Eight contact plates per toy, 240,000 a year, close the circuit at both ends of its AA cells. Each drops into a slot 12.9 mm wide, 11.05 mm high and 0.32 mm thick (0.47 mm where the 0.15 mm tab of a strap lies behind the plate), centred on the cell's axis. On some plates the cell's positive pip presses directly; on others a coil spring of 4.8 mm outside diameter and 0.5 mm wire must be centred and soldered. The spring pushes with 4 to 7 N. At four places a lead for up to about 1.2 A is soldered on near the top edge, on the left at two and on the right at two; the other four plates are linked in pairs by a strap soldered to their backs. Assembly is by hand, and one part number for all places is wanted. The contact must stay bright in a classroom cupboard.

At 240,000 a year a progressive die pays: it pierces, embosses and blanks the plate in one pass. Brass C260 forms and solders well, and nickel plating keeps the contact face bright.

The slot sets the outline at 12.8 × 11 mm in 0.3 mm strip, with corners of 0.8 mm for an easy drop-in.

One dimple serves both kinds of place. It stands 0.7 mm high and narrows from 3.6 to 2.2 mm. The cell's pip meets its flat top; a spring with a bore of 4.8 - 2 × 0.5 = 3.8 mm slips over its foot and is centred for soldering.

Two 1.5 mm holes lie 1.8 mm from the top and side edges, one on each side. The plate is therefore symmetrical, and the lead finds a hole on whichever side it arrives.

The model, in CadQuery:

```python
"""End contact. A plate on z = 0 with holes to solder a lead in, and a dimple, which meets a cell's pip or centres its spring."""

import cadquery as cq

STRIP = 0.3
CONTACT_WIDTH = 12.8
CONTACT_HEIGHT = 11
DIMPLE, DIMPLE_HEIGHT, SOLDER_HOLE, SOLDER_EDGE = 2.2, 0.7, 1.5, 1.8

plate = (
    cq.Workplane("XY")
    .rect(CONTACT_WIDTH, CONTACT_HEIGHT)
    .extrude(STRIP)
    .edges("|Z")
    .fillet(0.8)
    .faces(">Z")
    .workplane(origin=(0, 0, 0))
    .pushPoints([(k * (CONTACT_WIDTH / 2 - SOLDER_EDGE), CONTACT_HEIGHT / 2 - SOLDER_EDGE) for k in (1, -1)])
    .hole(SOLDER_HOLE)
)

dimple = cq.Workplane("XY").circle(DIMPLE / 2 + DIMPLE_HEIGHT).extrude(DIMPLE_HEIGHT, taper=45)

result = plate.union(dimple.translate((0, 0, STRIP))).cut(dimple)
```
